A trolley of a bridge inspection robot hangs on the lower flange of an I-rail, 120 mm wide and 16 mm thick. Its two steel side plates, 12 mm thick, stand 66 mm from the rail's middle plane to their inner faces. Each carries two wheels of 4.5 kN, whose tyres run 37 mm inside the plate's middle and so twist it. This part joins the plates at one end, below the rail. It also carries two upright guide rollers, 52 mm in diameter with 24 mm eccentric collars of 1 mm throw, one beside each flange edge. The rollers need a mounting face 8.8 mm below the rail. They must keep at least 0.5 mm of play at every setting. Four a year, outdoors.

The rollers ask for a crossbar wider than the trolley. Their holes go 87.5 mm either side of the middle: 60 for the half flange, 26 for the roller and 1.5 of play, of which the eccentric can take 1. A bar of 232 × 60 mm leaves metal round both.

The plates end against this bar and touch it over only 12 mm each, which is a poor weld for the 9 kN × 37 mm = 333 N m that twists each plate. So the bar has a tongue 132 mm wide, which reaches 50 mm in between the plates and is welded along both. If this end takes half the twist, the 110 mm of bar and tongue see about 63 MPa at 12 mm thick.

It is one flat piece of S355, laser-cut and galvanised with the trolley; its roller holes are reamed afterwards.

The model, in FreeCAD:

```python
"""Lower end bar."""

import FreeCAD as App
import Part
from FreeCAD import Vector

PLATE = 12  # frames, flanges and lugs
PLAY = 0.5  # beside a guide roller, and along a pivot pin
RAIL_W = 120
ROLLER_D = 52
ECCENTRIC_D = 24
THROW = 1
LOOSE_OFF = ROLLER_D / 2 + PLAY + THROW  # of a roller that only keeps
TROLLEY_X = 72  # middle planes of the plates, from the rail outward
SIDE_X = RAIL_W / 2 + LOOSE_OFF
END_BAR = (232, 60)
TONGUE = 50
SIDES = (-1, 1)


def drill(piece, spots, d):
    """Round holes through a plate."""
    box = piece.BoundBox
    holes = [Part.makeCylinder(d / 2, box.ZLength + 2, Vector(x, y, box.ZMin - 1)) for x, y in spots]
    return piece.cut(holes)


def plate(face, t=PLATE):
    """A flat piece, centred on its sketch."""
    piece = face.extrude(Vector(0, 0, t))
    piece.translate(Vector(0, 0, -t / 2))
    return piece


def outline(corners):
    """A polygon."""
    points = [Vector(x, y, 0) for x, y in corners]
    return Part.Face(Part.makePolygon(points + points[:1]))


def tongued_bar(deep, inside):
    """An end bar with a tongue, which is welded between the plates and keeps them from spreading."""
    half, edge = END_BAR[0] / 2, deep / 2
    side = [(inside, -edge - TONGUE), (inside, -edge), (half, -edge), (half, edge - 10), (half - 10, edge)]
    return outline([*side, *[(-x, y) for x, y in reversed(side)]])


bar = plate(tongued_bar(END_BAR[1], TROLLEY_X - PLATE / 2))

result = drill(bar, [(e * SIDE_X, 0) for e in SIDES], ECCENTRIC_D)
Part.show(result)
```
